Water must not get in between a solenoid coil and the plug screwed onto it. This seal lies between the two flat faces.

- The plug's foot is 15.6 mm square, narrowed by draft to 15.3 mm at one end, with corners of 0.8 mm radius; the seal should barely show outside it.
- Only the foot's rim is unbroken: the wall of the plug's cover, 1.2 mm wide, and 1.1 mm at the narrow end of the two sides that taper. Inside it lie the joint round the terminal block and the block's open pockets.
- When the plug is home, the faces are 1.0 mm apart.
- One M3 screw passes through the centre.
- Three contact blades, each 2.8 x 0.5 mm, pass through on three sides, 4.7 mm from the centre, with their broad faces toward it.
- IP65, 0 to 50 °C, traces of oil and grease.
- It should go on over the blades, and come off again, by hand.

With a gap of 1.0 mm, the thickness decides the squeeze. I make it 1.2 mm, which is pressed by 17%: enough to follow small faults in two moulded faces, and light enough for a single M3 screw.

The outline is the foot's full square, so it shows by 0.14 mm a side where draft narrows the foot. Each blade gets a slot of 3.2 x 1 mm, about 0.2 mm clear all round, so the gasket drops on without catching. The slots need not seal, because 2.6 mm of rubber is left between them and the outer edge, and the foot's rim presses an unbroken band there. That band, 1.1 to 1.2 mm wide, keeps the water out; the rubber further in does not count, since the joint and the pockets in the foot lie over it. The screw hole is 3.3 mm.

NBR resists oil and grease. It is compression moulded, so that both sealing faces come from the tool and the parting line stays off them.

The part in OpenSCAD (millimetres):

```openscad
// Plug gasket.

$fn = 96;

BLADE_AT = 4.7;
GASKET_T = 1.2;
COVER_W = 15.6;
COVER_R = 0.8;
PLUG_HOLE = 3.3;
SOCKET_W = 3.2;
POLES = [0, 180, 90];  // line, neutral, earth

linear_extrude(GASKET_T)
    difference() {
        offset(r = COVER_R)
            square(COVER_W - 2 * COVER_R, center = true);
        circle(d = PLUG_HOLE);
        for (a = POLES)
            rotate(a)
                translate([0, -BLADE_AT])
                    square([SOCKET_W, 1], center = true);
    }
```
